A 1.6 mm fibre cable ends in a plastic connector body, and its aramid yarn has to pass a 50 N pull into that body. Design the small post between them.

Measure from the post's front face. The body's plastic surrounds the first 2.2 mm, with its mould closing on the post there. Behind that, the yarn lies round the post, and a soft sleeve of 3.1 mm bore is crimped over it from 2.4 to 5.6 mm. The sleeve's bore starts to close at 5.9 mm. The cable's jacket must slide right through the post during assembly, and two bare fibres pass through it afterwards.

It works from -20 to 60 °C in damp air. We need 1,000,000 a year.

The post must stay round under the crimp and hold in two different materials, so I turn it from C360 brass, which cuts quickly at this volume.

The 1.8 mm bore leaves 0.1 mm a side round the jacket. An outside of 2.8 mm gives a 0.5 mm wall, and 0.15 mm a side for yarn inside the sleeve. The length is 5.8 mm, just short of where the sleeve closes.

Two grooves near the front anchor the plastic, and two more near the rear take the crimp. All are 0.5 mm wide and 2.45 mm across at the bottom. The brass left there is 2.17 mm², so 50 N makes 23 MPa. The plastic in the front pair shears over 2 × 0.5 × π × 2.8 = 8.8 mm², at under 6 MPa.

Between the pairs a plain band gives the mould a clean surface to shut on. Both ends of the bore are chamfered 0.1 mm, for the jacket and fibres.

The model, in FreeCAD:

```python
"""Crimp post."""

import FreeCAD as App
import Part
from FreeCAD import Vector

POST_D, POST_BORE, POST_L, POST_EDGE = 2.8, 1.8, 5.8, 0.1
GROOVE_D, GROOVE_W, ANCHOR_Z, GRIP_Z = 2.45, 0.5, (0.4, 1.3), (3.4, 4.5)


def ring(outer, inner, length):
    return Part.makeCylinder(outer / 2, length).cut(Part.makeCylinder(inner / 2, length))


post = ring(POST_D, POST_BORE, POST_L)
circles = [e for e in post.Edges if isinstance(e.Curve, Part.Circle)]
top_edges = [e for e in circles if e.Curve.Center.z > POST_L / 2]
bottom_bore_edges = [
    e for e in circles
    if e.Curve.Center.z < POST_L / 2 and e.Curve.Radius < (POST_D + POST_BORE) / 4
]
post = post.makeChamfer(POST_EDGE, top_edges + bottom_bore_edges)

for z in ANCHOR_Z + GRIP_Z:  # for the body's moulding and the crimp; the mould shuts on the plain band between
    post = post.cut(ring(POST_D + 1, GROOVE_D, GROOVE_W).translated(Vector(0, 0, z)))

result = post
Part.show(result)
```
